A laboratory crucible used at 1,000 °C needs a cover that keeps dust out but lets gas escape below 2 mbar. The crucible is a fused quartz tube, 40 mm outside and 37 mm inside, whose diameter varies by 1.5%; its rim is rounded to R0.6 and its outer wall is straight for 33 mm below the rim. The cover must centre itself there, turn freely and come off within 10 mm of lift, by a hook of 3 mm wire or by tongs, and its handle must bear 10 N sideways at the top while the cover is held for cleaning. It may reach 50 mm in diameter and 24 mm above the rim, meets hot hydrochloric, nitric and sulfuric acid fumes, and may contain 50 ppm of metals at most. We make 3,000 a year, at low cost.

Fused quartz bears the heat and fumes, and expands exactly as the crucible does. I form the cover from 45 × 1.5 mm tube on a glass lathe.

The skirt passes outside the crucible with 2 mm of play at the lip, and leans in by only 1° so that uneven tube still fits. The inside of the shoulder, R2.5, rests on the rim and centres the cover. The seat is unground and leaks; a sudden puff lifts the 8.9 g cover at about 0.7 mbar. The skirt overlaps by 8.2 mm, inside the permitted lift while the cover hangs level.

The handle is a ring pinched and pierced from a solid stem left when the tube is closed, which saves a rod and a weld. Its 4.5 mm hole clears the hook. The ring is 9.2 mm across and 2.5 mm thick, with R1 edges. A 10 N push stresses its sides to 10 × 5.9 / (2 × 1.87) = 16 MPa, against a design strength of 48 MPa. An R2 flare at the foot avoids a notch.

The model, in CadQuery:

```python
"""Lid, measured upward from its lip, which sits 8.2 mm below the crucible's rim."""

from math import cos, radians, sin, tan
import cadquery as cq

WALL = 1.5  # of the tube; the crown is as thick
RIM_R = 0.6  # fire-polished edges
LID_D = 45
LID_H = 10
SKIRT_ANGLE = 1  # at 3 the smallest lid would wedge on the largest cup
SHOULDER_R = 4
RISE_D = 17  # gather of glass in the middle of the crown
RISE_TOP_D = 8
RISE_H = 0.9
RISE_R = 12
EYE_D = 9.2
HOLE_D = 4.5
EYE_Z = LID_H + 5.9
NECK_ANGLE = 17  # each side leans in toward the foot
EYE_T = 2.5  # between the jaws
EDGE_R = 1  # fire-polished
FOOT_R = 2  # flare into the gather; the same in front and behind
SHOULDER = (LID_D / 2 - LID_H * tan(radians(SKIRT_ANGLE)), LID_H, SHOULDER_R)
SHOULDER_TAN = tan(radians(90 - SKIRT_ANGLE) / 2)  # set-back of a round from that corner, per mm of radius
LID_OUTSIDE = [(0, LID_H + RISE_H, 0), (RISE_TOP_D / 2, LID_H + RISE_H, RISE_R), (RISE_D / 2, LID_H, RISE_R), SHOULDER, (LID_D / 2, 0, RIM_R)]
LID_INSIDE = [
    (0, LID_H - WALL, 0),
    (SHOULDER[0] - WALL * SHOULDER_TAN, LID_H - WALL, SHOULDER_R - WALL),
    (LID_D / 2 - WALL / cos(radians(SKIRT_ANGLE)), 0, RIM_R),
]


def half_section(outside, inside):
    """The wall between two rows of rounded corners."""
    corners = outside + inside[::-1]
    points = [(r, z) for r, z, _ in corners]
    section = cq.Sketch().polygon(points + points[:1])
    for r, z, radius in corners:
        if radius:
            section = section.vertices(cq.selectors.NearestToPointSelector((r, z, 0))).fillet(radius).reset()
    return section


# Eye and neck
neck_x = EYE_D / 2 * cos(radians(NECK_ANGLE))
neck_z = EYE_Z - EYE_D / 2 * sin(radians(NECK_ANGLE))
foot_x = neck_x - (neck_z - LID_H) * tan(radians(NECK_ANGLE))
eye = (
    cq.Workplane("XZ", origin=(0, EYE_T / 2, 0))
    .moveTo(foot_x, LID_H)
    .lineTo(neck_x, neck_z)
    .threePointArc((0, EYE_Z + EYE_D / 2), (-neck_x, neck_z))
    .lineTo(-foot_x, LID_H)
    .close()
    .moveTo(0, EYE_Z)
    .circle(HOLE_D / 2)
    .extrude(EYE_T)
    .faces("|Y")
    .edges("not <Z")
    .fillet(EDGE_R)
)

# Crown, shoulder and skirt
crown = (
    cq.Workplane("XZ")
    .placeSketch(half_section(LID_OUTSIDE, LID_INSIDE))
    .revolve(360, (0, 0, 0), (0, 1, 0))
)

# Foot
foot = cq.selectors.BoxSelector(
    (-RISE_TOP_D / 2, -EYE_T, LID_H),
    (RISE_TOP_D / 2, EYE_T, LID_H + 1),
    boundingbox=True,
)
result = eye.union(crown).edges(foot).fillet(FOOT_R)
```
